After a vacuum run, air is let back into the box through a small hand valve. This part holds that valve on the rear wall.

- Wall: 8 mm stainless 304 with a 28.4 mm hole; the sealing weld is made from inside.
- Valve: G1/4 male thread to ISO 228, 9 mm long. It seals with a bonded washer of 20.57 mm outside diameter, which needs a flat face square to the thread.
- Flow: a 77 litre box must return from vacuum to air within 2 minutes.
- Load: full vacuum inside, and the torque of tightening the valve.
- Room: up to 35 mm out from the wall.
- Rough vacuum, alcohol wiping, 5 to 60 °C.
- Number needed: 40 a year.

The welded wall has no true seat for the washer, so the valve needs a boss. It is turned from 304 bar, to weld to the wall without a change of metal.

The body is 32 mm in diameter and stands 24 mm out. A 28 mm spigot passes through the wall and ends flush inside for the weld. The 2 mm step between the two diameters seats on the outer face and sets the height.

The outer end is faced flat for the bonded washer. The G1/4 thread is 10 mm deep in a hole drilled to 12.5 mm, so the valve's 9 mm thread never bottoms before the washer is tight.

A 6 mm bore leads on into the box. Its 28 mm² passes about 5 l/s of air at first, so the box should fill in under a minute.

The part in OpenSCAD (millimetres):

```openscad
// Socket boss.

$fn = 96;

WALL = 8;
G14 = 13.16;
G14_CORE = 11.8;
BOSS_D = 32;
BOSS_SPIGOT = 28;
BOSS_H = 24;
BOSS_THREAD = 10;
BOSS_DRILLED = 12.5;
BOSS_BORE = 6;

eps = 0.01;

// A hole from z = 0 down to the given depth.
module hole(d, depth) {
    translate([0, 0, -depth])
        cylinder(d = d, h = depth + eps);
}

// Its seat lies on z = 0, its spigot ends flush with the inside of the wall.
module boss(bore) {
    difference() {
        union() {
            translate([0, 0, -BOSS_H])
                cylinder(d = BOSS_D, h = BOSS_H);
            translate([0, 0, -BOSS_H - WALL])
                cylinder(d = BOSS_SPIGOT, h = BOSS_H + WALL - eps);
        }
        hole(bore, BOSS_H + WALL + eps);
        hole(G14, BOSS_THREAD);
        hole(G14_CORE, BOSS_DRILLED);
    }
}

boss(BOSS_BORE);
```
